Backbone and vacuum tank in one, this member carries eight suction cups under a lift cylinder and must store at least 3.5 litres at minus 90 kPa. From its middle, the cylinder's 140 mm square seat is on top. Crossbeams hang at 255 and 785 mm each way from sliding sleeves, 60 mm long with a 72 x 52 mm opening. Eight cup outlets are underneath at 20, 60, 100 and 140 mm each way; three ports are on one flank at -105, 105 and 165 mm. The tank is closed about 24 mm inside each end, and removable end plates take an M6 screw from below at 855 mm. The worst sheet bends it by 1.2 kN m at the seat's edge. Yearly number: 200.

A closed rectangular tube does both jobs. I take 70 x 50 mm with a 5 mm wall, which leaves the sleeves 1 mm of play all round. Its section modulus is about 15,300 mm³, so 1.2 kN m makes 78 MPa in S355. The bore of 2392 mm² over the 1674 mm between closures stores 4.0 litres.

At 1730 mm it runs 50 mm past the outer sleeves. The port holes are only 8 mm: a 5 mm wall is too thin for a good pipe thread, so the threads belong in pads welded over the holes. The two 6.6 mm screw holes lie outside the closures, so taking off an end plate to slide a crossbeam away doesn't open the tank. The work is a saw cut and drilling.

The part in build123d (millimetres):

```python
"""Spine. Welded airtight, it is the vacuum reservoir and the cups' manifold."""

from build123d import *

CLEAR = {4: 4.5, 5: 5.5, 6: 6.6, 8: 9, 10: 11, 12: 13, 16: 16.5, 20: 22}  # holes for screws
SPINE = (70, 50, 5, 8)
SPINE_L = 1730
END_SCREW_Y = SPINE_L / 2 - 10
SPINE_PORT_Y = (-105, 105, 165)  # suction line, vent valve, sensing lines
PORT_HOLE = 8
CUP_VALVE_Y = (-20, -60, -100, -140, 100, 140, 20, 60)  # under the spine, in the order of the cups
CUT = Mode.SUBTRACT
X = Vector(1, 0, 0)
Z = Vector(0, 0, 1)


def aim(at, way):
    """A place whose z points that way."""
    return Location(Plane(origin=at, z_dir=way))


def tube_section(size, plane=Plane.XY):
    width, height, wall, radius = size
    with BuildSketch(plane) as section:
        RectangleRounded(width, height, radius)
        RectangleRounded(width - 2 * wall, height - 2 * wall, radius - wall, mode=CUT)
    return section.sketch


SPINE_MOUTHS = [*[((-SPINE[0] / 2, y, 0), -X) for y in SPINE_PORT_Y], *[((0, y, -SPINE[1] / 2), -Z) for y in CUP_VALVE_Y]]
END_SCREWS = [((0, y, -SPINE[1] / 2), -Z) for y in (-END_SCREW_Y, END_SCREW_Y)]

with BuildPart() as spine:
    extrude(tube_section(SPINE, Plane.XZ), SPINE_L / 2, both=True)
    with Locations(*[aim(*mouth) for mouth in SPINE_MOUTHS]):
        Hole(PORT_HOLE / 2, SPINE[2])
    with Locations(*[aim(*screw) for screw in END_SCREWS]):
        Hole(CLEAR[6] / 2, SPINE[2])  # outside the plugs

result = spine.part
```
